- Holds a small industrial camera that looks down at printed marks, on a carriage that also carries the knives.
- Datum: the carriage plate's front face, y = 0, at the height of the camera's screws; z up, camera toward -y.
- Camera: 29 mm wide, from z -20 to 22. Two M3 threads in its back at x ±8, z 0, 6 mm deep. A plug stands on its top.
- Carriage plate: M4 threads at x 0, z 46 and 60. It can be reached only from the front.
- Room: the plate's edge is at x = -15, and a tool cover begins at x = 24.
- Load: camera and lens weigh 150 g; at the carriage's hardest braking, about 32 m/s², they pull with 5 N.
- The view must not shift between calibrations.
- 200 a year.

The camera's threads face the plate, and the plate can't be reached from behind. So the camera is first screwed to a separate bar on the bench, and the bar is then fixed from the front, above the camera.

The bar is 6061, 28 x 84 x 10 mm, milled flat on both faces. The two M3 heads sink 3.5 mm into its back, so the bar still lies flat on the carriage. That leaves 6.5 mm of metal under them, and a 10 mm screw enters the camera by 3.5 mm.

Two M4 screws 14 mm apart stop the bar from turning, which one screw wouldn't do surely. Against 5 N the bar is far stiffer than needed; the screw heads set its thickness. At 28 mm it stays inside the camera's own width and 1 mm inside the plate's edge.

The model, in OpenSCAD:

```openscad
// Camera bracket.

$fn = 96;
eps = 0.01;

m3_clear = 3.4;
m3_head = 5.5;
m4_clear = 4.5;

width = 28;
thickness = 10;
bottom = -16;
top = 68;

camera_screw_zs = [46, 60];
camera_hole_spacing = 16;

// A hole into the back face, running towards the front.
module drill(x, z, d, depth) {
    translate([x, eps, z])
        rotate([90, 0, 0])
            cylinder(d = d, h = depth + eps);
}

module counterbore(x, z, clear, head, through, depth) {
    drill(x, z, clear, through);
    drill(x, z, head + 1, depth);
}

module camera_bracket() {
    difference() {
        translate([-width / 2, -thickness, bottom])
            cube([width, thickness, top - bottom]);

        for (z = camera_screw_zs)
            drill(0, z, m4_clear, thickness + eps);

        for (x = [-camera_hole_spacing / 2, camera_hole_spacing / 2])
            counterbore(x, 0, m3_clear, m3_head, thickness + eps, 3.5);
    }
}

camera_bracket();
```
